Output shaft of an air actuator, turned 90° by two racks on opposite sides. Datum: housing underside, z up the shaft axis. 6,000 a year.

- Racks: module 1.5, 20°, reference lines 12.45 mm from the axis, centred at z 18.5, teeth about 19 mm wide there. 18.85 mm of travel must give 90°.
- Bearings 15 × 28 × 7 mm, inner rings 19.2 mm outside, at z 0.7–7.7 and z 31–38. The upper is pressed on first; the shaft then slips into the lower.
- Pinion room: 29 mm diameter between the bearings; the shaft enters from above.
- Output: 15 g6, tip at z 73, ending in a square 11 mm across flats, 15 mm long. Nothing below z 0.
- 10.6 N·m; 98 N sideways at the square's middle; 108 N down; about 2.6 kN on a tooth in a hard stop.
- Flats must be timed to the teeth: at 0° and at 90° they lie along and across the housing, and each rack has a tooth space centred opposite the shaft axis.

Travel and angle fix the pitch radius: 18.85 / (π/2) = 12 mm, which is 16 teeth of module 1.5. A shift of 0.3 meets the given rack lines and avoids undercut. Teeth are cut on the shaft, because a keyed pinion would be too thin over its keyway. They are 19 mm wide, like the racks', and their 27.9 mm tip diameter passes down the 29 mm room.

Quenched and tempered 42CrMo4 is turned and hobbed. The teeth are induction hardened for the hard stop and the journals ground. The upper journal is 15.005 mm for a press fit. The lower is 14.99 mm, so it slips in. Shoulders of 17.5 mm bear on the inner rings only, with relief grooves beside them.

In torsion the square is weakest: the whole hard-stop torque gives 2,600 × 12 / (0.208 × 11³) = 113 MPa, low for this steel. A tooth stands square to each flat, which fixes the timing.

CAD program (FreeCAD, mm):

```python
"""Pinion shaft. Heights count from the body's underside; a tooth stands square to each flat."""

import FreeCAD as App
import Part
from FreeCAD import Vector
from math import acos, cos, pi, radians, sin, tan

HEIGHT = 37
MID = HEIGHT / 2
EDGE = 0.3
SHAFT_D, SHAFT_OUT = 15, 36
SQUARE_AF, SQUARE_D, SQUARE_L = 11, 14, 15
SHAFT_TOP = HEIGHT + SHAFT_OUT
SHAFT_END, SHAFT_CHAMFER, SHOULDER_D, RELIEF_W, RELIEF_D = 0.5, 0.5, 17.5, 1.5, 14.5
SHAFT_FREE_D, JOURNAL_D = SHAFT_D - 0.01, SHAFT_D + 0.005  # g6, which slips into the lower bearing; k5 in the upper one
BEARING_W = 7
LOWER_BEARING_Z, UPPER_BEARING_Z = 0.7, 31  # the lower bearing stands on a ledge in the housing, which takes the thrust
CAVITY_Z = LOWER_BEARING_Z + BEARING_W
MODULE, TEETH, SHIFT, PRESSURE_ANGLE, BACKLASH = 1.5, 16, 0.3, 20, 0.06
FACE_W = 19
TOOTH_CHAMFER = 1
ROOT_FILLET = 0.45
WEB_FILLET = 1
PITCH_R = MODULE * TEETH / 2
TIP_R, ROOT_R = PITCH_R + MODULE * (SHIFT + 1), PITCH_R + MODULE * (SHIFT - 1.25)
RACK_PITCH = pi * MODULE
Z_AXIS = Vector(0, 0, 1)


def half_section(*points):
    """A closed outline of (radius, height) points, ready to revolve about Z."""
    corners = [Vector(r, 0, z) for r, z in points]
    return Part.Face(Part.makePolygon(corners + corners[:1]))


def pinion_gap():
    """One involute tooth space, centred on +X."""
    alpha = radians(PRESSURE_ANGLE)
    base_r, outer_r = PITCH_R * cos(alpha), TIP_R + MODULE / 4
    half_gap = (RACK_PITCH / 2 - 2 * SHIFT * MODULE * tan(alpha) + BACKLASH) / (2 * PITCH_R) - (tan(alpha) - alpha)

    def flank(r, side):
        roll = acos(min(base_r / r, 1))
        angle = half_gap + tan(roll) - roll
        return Vector(r * cos(angle), side * r * sin(angle), 0)

    def involute(side):
        curve = Part.BSplineCurve()
        curve.interpolate([flank(base_r + (outer_r - base_r) * (k / 6) ** 2, side) for k in range(7)])
        return curve.toShape()

    outline = Part.Wire([
        Part.makeLine(flank(ROOT_R, 1), flank(base_r, 1)),
        involute(1),
        Part.makeLine(flank(outer_r, 1), flank(outer_r, -1)),
        involute(-1),
        Part.makeLine(flank(base_r, -1), flank(ROOT_R, -1)),
        Part.makeLine(flank(ROOT_R, -1), flank(ROOT_R, 1)),
    ])
    gap = Part.Face(outline).extrude(Vector(0, 0, FACE_W))
    root_edges = [e for e in gap.Edges if abs(e.Length - FACE_W) < 0.01 and e.CenterOfMass.x < ROOT_R]
    return gap.makeFillet(ROOT_FILLET, root_edges)


low, high, step = MID - FACE_W / 2, MID + FACE_W / 2, SHAFT_TOP - SQUARE_L
free, journal, relief, shoulder = SHAFT_FREE_D / 2, JOURNAL_D / 2, RELIEF_D / 2, SHOULDER_D / 2
shaft = half_section(
    (0, SHAFT_END), (free - SHAFT_CHAMFER, SHAFT_END), (free, SHAFT_END + SHAFT_CHAMFER),
    (free, CAVITY_Z - RELIEF_W), (relief, CAVITY_Z - RELIEF_W), (relief, CAVITY_Z), (shoulder, CAVITY_Z), (shoulder, low),
    (TIP_R - TOOTH_CHAMFER, low), (TIP_R, low + TOOTH_CHAMFER), (TIP_R, high - TOOTH_CHAMFER), (TIP_R - TOOTH_CHAMFER, high),
    (shoulder, high), (shoulder, UPPER_BEARING_Z), (relief, UPPER_BEARING_Z), (relief, UPPER_BEARING_Z + RELIEF_W), (journal, UPPER_BEARING_Z + RELIEF_W),
    (journal, UPPER_BEARING_Z + BEARING_W), (free, UPPER_BEARING_Z + BEARING_W + 1),
    (free, step - EDGE), (SQUARE_D / 2, step), (SQUARE_D / 2, SHAFT_TOP), (0, SHAFT_TOP)).revolve(Vector(0, 0, 0), Z_AXIS, 360)
shaft.rotate(Vector(0, 0, 0), Z_AXIS, 180 / TEETH)  # the seam falls in a tooth space, so it splits no tooth
web_edges = [e for e in shaft.Edges if isinstance(e.Curve, Part.Circle)
             and abs(e.Curve.Radius - shoulder) < 0.01 and low - EDGE < e.CenterOfMass.z < high + EDGE]
shaft = shaft.makeFillet(WEB_FILLET, web_edges)

around_square = Part.makeCylinder(SHAFT_D, SQUARE_L, Vector(0, 0, step)).cut(
    Part.makeBox(SQUARE_AF, SQUARE_AF, SQUARE_L, Vector(-SQUARE_AF / 2, -SQUARE_AF / 2, step)))
shaft = shaft.cut(around_square)
shaft = shaft.makeChamfer(EDGE, [e for e in shaft.Edges if e.CenterOfMass.z > SHAFT_TOP - 0.001])

gap = pinion_gap().translated(Vector(0, 0, low))
gaps = [gap.rotated(Vector(0, 0, 0), Z_AXIS, (k + 0.5) * 360 / TEETH) for k in range(TEETH)]
shaft = shaft.cut(gaps)

result = shaft
Part.show(result)
```
